- Carries the wheels at one rear corner of a dolly under its steering pin, and guides a parking brake. 80 a year.
- Datum: the axle's centre. The axle is 17 mm in diameter and runs crosswise.
- Steering pin: 24.96 mm, upright, end 60 mm and shoulder 110 mm above the datum. An 8 mm spring pin crosses it at 72 mm.
- A rocking bogie turns about the axle. Its side plates are 27.5 mm either side of the middle. Its wheels, 100 mm in diameter, sit 65 mm ahead and behind, 18 mm down, and rock 10 degrees each way.
- An 8 mm pin, 23 mm above the axle, limits the rocking.
- Tyres begin 48 mm either side of the middle.
- Brake shoe: a crosswise bar, 25 mm high and 20 mm deep, underside at 67 mm. Applied, its front is 66.7 mm behind the axle. An M8 screw at 83 mm pulls it forward with 2 kN, and the tyres push it up with another 2 kN. A spring, 11.5 mm outside, returns it.

The bogie leaves little room at the axle, so the carrier narrows to a tongue 28 mm thick and 54 mm wide. That is 0.5 mm inside each bogie plate. Above 53 mm, clear of the rocking wheels, it widens into a head with a 25 mm bore for the steering pin.

The brake's jaw grows rearward from that head. Its slot is 25.2 mm high, so the shoe slides with 0.2 mm, and its floor is 52 mm behind the axle, which leaves room to draw the shoe further in as the tyres wear. The jaw's roof has to take the 2 kN upward. At the end of its 10.5 mm corner radius it is about 11.8 mm thick. The tyres' push points straight away from the axle and the screw pulls at 83 mm, so the shoe balances only where it bears on the roof 83 mm behind the axle. That is 20.5 mm further out: 2,000 x 20.5 / (54 x 11.8² / 6) = 33 MPa, far below the alloy's yield of over 400 MPa.

A 12 mm pocket holds the spring, with the M8 thread, 20 mm deep, behind it.

I mill it from aluminium 7075-T6, because bores, pins and thread all load one block. The profile is cut from the side, and its inside corners suit a long cutter.

The model, in build123d:

```python
"""Rear wheel carrier. Its jaw guides the parking brake's shoe."""

import math
from functools import cache
from build123d import *

PITCH = {3: 0.5, 4: 0.7, 5: 0.8, 6: 1, 8: 1.25, 10: 1.5, 12: 1.5, 16: 1.5, 20: 1.5}  # from M12 on, fine threads
LEAD_IN = 0.5
PRESS = 0.02
SKATE_Z = 190
TYRE_D = 200
AXLE_Z, AXLE_D = SKATE_Z + TYRE_D / 2, 17
CARRIER_W, CARRIER_LOW, CARRIER_TOP, TONGUE_W, CROSS_PIN_Z = 54, 343, 400, 28, 362
KINGPIN_LOW = 350
ROCK_PIN_Z = 23
SHOE_H = 25
SHOE_BEVEL = 7
SHOE_BITE = 0.5
SHOE_Z, SHOE_SCREW_Z, JAW_FLOOR, JAW_OUT, JAW_TOP, JAW_SEAT = 67, 83, 52, 86, 100, 2
SHOE_Y = round((TYRE_D / 2 - SHOE_BITE) * math.sqrt(2) - SHOE_BEVEL - SHOE_Z, 1)
SHOE_SPRING = {"wire": 1, "outer": 11.5, "active_coils": 6, "free_length": 28, "fitted_length": round(SHOE_Y - JAW_FLOOR + JAW_SEAT, 1)}
UP = (0, 0, 1)
CUT = Mode.SUBTRACT


def on(x, y, z, normal=UP):
    """A place on a face, its z pointing out of that face."""
    return Plane((x, y, z), z_dir=normal).location


def outline(*corners, plane=Plane.XY):
    """A closed sketch through (x, y); a third number rounds that corner, or chamfers it if negative."""
    with BuildSketch(plane) as sketch:
        Polygon(*[corner[:2] for corner in corners], align=None)
        for x, y, size in (corner for corner in corners if len(corner) > 2 and corner[2]):
            vertex = sketch.vertices().sort_by_distance((x, y, 0))[0]
            if size > 0:
                fillet(vertex, size)
            else:
                chamfer(vertex, -size)
    return sketch.sketch


def lathe(*corners, mode=Mode.ADD):
    """Revolves the half section through (r, z) about Z."""
    add(revolve(outline(*corners, plane=Plane.XZ), Axis.Z, mode=Mode.PRIVATE), mode=mode)


@cache
def cutter(*corners):
    with BuildPart() as tool:
        lathe((0, 0), *corners)
    return tool.part


def drilled(d, depth):
    add(cutter((d / 2, 0), (d / 2, -depth), (0, -depth)), mode=CUT)


def seat(d, depth):
    """A flat-bottomed or through bore with a lead-in."""
    add(cutter((d / 2 + LEAD_IN, 0), (d / 2, -LEAD_IN), (d / 2, -depth), (0, -depth)), mode=CUT)


def tapped(m, depth):
    """A blind thread; the tap drill runs on by two pitches and ends in its point."""
    r, end = round(m - PITCH[m], 1) / 2, depth + 2 * PITCH[m]
    add(cutter((m / 2, 0), (m / 2, -depth), (r, -depth), (r, -end), (0, -end - r * math.tan(math.radians(20)))), mode=CUT)


def wheel_carrier(*jaw):
    low, top = CARRIER_LOW - AXLE_Z, CARRIER_TOP - AXLE_Z
    half = [(TONGUE_W / 2, 0), (TONGUE_W / 2, low, 10.5), (CARRIER_W / 2, low, 2), (CARRIER_W / 2, top, 2)]
    with BuildPart() as part:
        with BuildSketch(Plane.YZ):
            add(outline(*half[:2], *(jaw or half[2:3]), half[3], *[(-y, *rest) for y, *rest in half[::-1]]))
            Circle(TONGUE_W / 2)
        extrude(amount=CARRIER_W / 2, both=True)
        with Locations(on(CARRIER_W / 2, 0, 0, (1, 0, 0))):
            seat(AXLE_D, CARRIER_W)
        with Locations(on(CARRIER_W / 2, 0, ROCK_PIN_Z, (1, 0, 0))):
            drilled(8 - PRESS, CARRIER_W)
        with Locations(on(0, -CARRIER_W / 2, CROSS_PIN_Z - AXLE_Z, (0, -1, 0))):
            drilled(8, CARRIER_W / 2 + JAW_FLOOR + 7)
        with Locations((0, 0, top)):
            seat(25, CARRIER_TOP - KINGPIN_LOW + 2)
    return part.part


roof = SHOE_Z + SHOE_H + 0.2
with BuildPart() as part:
    add(wheel_carrier((JAW_OUT, CARRIER_LOW - AXLE_Z, 2), (JAW_OUT, SHOE_Z, 1), (JAW_FLOOR, SHOE_Z, 10.5), (JAW_FLOOR, roof, 10.5), (JAW_OUT, roof, 1), (JAW_OUT, JAW_TOP, 2)))
    with Locations(on(0, JAW_FLOOR + 10, SHOE_SCREW_Z, (0, 1, 0))):
        drilled(SHOE_SPRING["outer"] + 0.5, 10 + JAW_SEAT)
    with Locations(on(0, JAW_FLOOR - JAW_SEAT, SHOE_SCREW_Z, (0, 1, 0))):
        tapped(8, 20)

result = part.part
```
